- Carries cooling water between a manifold and a pipe flange on an electrolyzer stack, and holds the flange in place.
- Measure from the manifold's end face, along the pipe's axis.
- Manifold, 316L: a 30 mm bore, opened to 39 mm for the first 4.5 mm of depth, which centres the part.
- Flange, 316L: bore 42.8 mm, 16 mm thick, its sealing face 71.5 mm out. Nothing may stand proud of that face.
- Both joints are permanent and must be watertight.
- Flow: 65 l/min of deionised water at 3 bar, up to 80 °C. No crevice filler or coating may get into it.
- With the flange blanked off, the pressure pulls on the part with about 440 N.
- Two a stack, for 100 stacks a year.

Both neighbours are 316L and the joints are permanent, so this is a length of 316L pipe, welded at each end. Pipe of 42.4 mm fits the flange's 42.8 mm bore with 0.2 mm a side.

The wall is 3.2 mm. Strength would need far less: 440 N on 394 mm² is about 1 MPa. But the wall has to be divided at the manifold, where a spigot is turned on the pipe. At 38.9 mm it enters the 39 mm recess with 0.05 mm a side and centres the pipe for welding. That leaves 1.45 mm of wall in the spigot and a 1.75 mm shoulder, which sets the length. The spigot is 4 mm long in a 4.5 mm recess, so the shoulder seats first.

From shoulder to end the pipe measures 67.5 mm. It stops 4 mm behind the flange's sealing face, which leaves room for a weld inside the bore that doesn't stand proud. The 36 mm bore passes 65 l/min at about 1.1 m/s.

The model, in OpenSCAD:

```openscad
// Pipe stub. Its shoulder meets the manifold at z = 0.

$fn = 96;

EDGE_BREAK = 0.5;
MANIFOLD_FROM = -140;
PIPE_D = 42.4;
PIPE_WALL = 3.2;
PIPE_SPIGOT_D = 39;
PIPE_SPIGOT_L = 4;
PIPE_SPIGOT_PLAY = 0.1;
PIPE_SETBACK = 4;
FLANGE_X = -211.5;  // the sealing face
PIPE_L = MANIFOLD_FROM - FLANGE_X - PIPE_SETBACK;

module stub() {
    bore_r = PIPE_D / 2 - PIPE_WALL;
    spigot_r = (PIPE_SPIGOT_D - PIPE_SPIGOT_PLAY) / 2;

    rotate_extrude()
        polygon([
            [bore_r, -PIPE_SPIGOT_L],
            [spigot_r - EDGE_BREAK, -PIPE_SPIGOT_L],
            [spigot_r, -PIPE_SPIGOT_L + EDGE_BREAK],
            [spigot_r, 0],
            [PIPE_D / 2, 0],
            [PIPE_D / 2, PIPE_L],
            [bore_r, PIPE_L]
        ]);
}

stub();
```
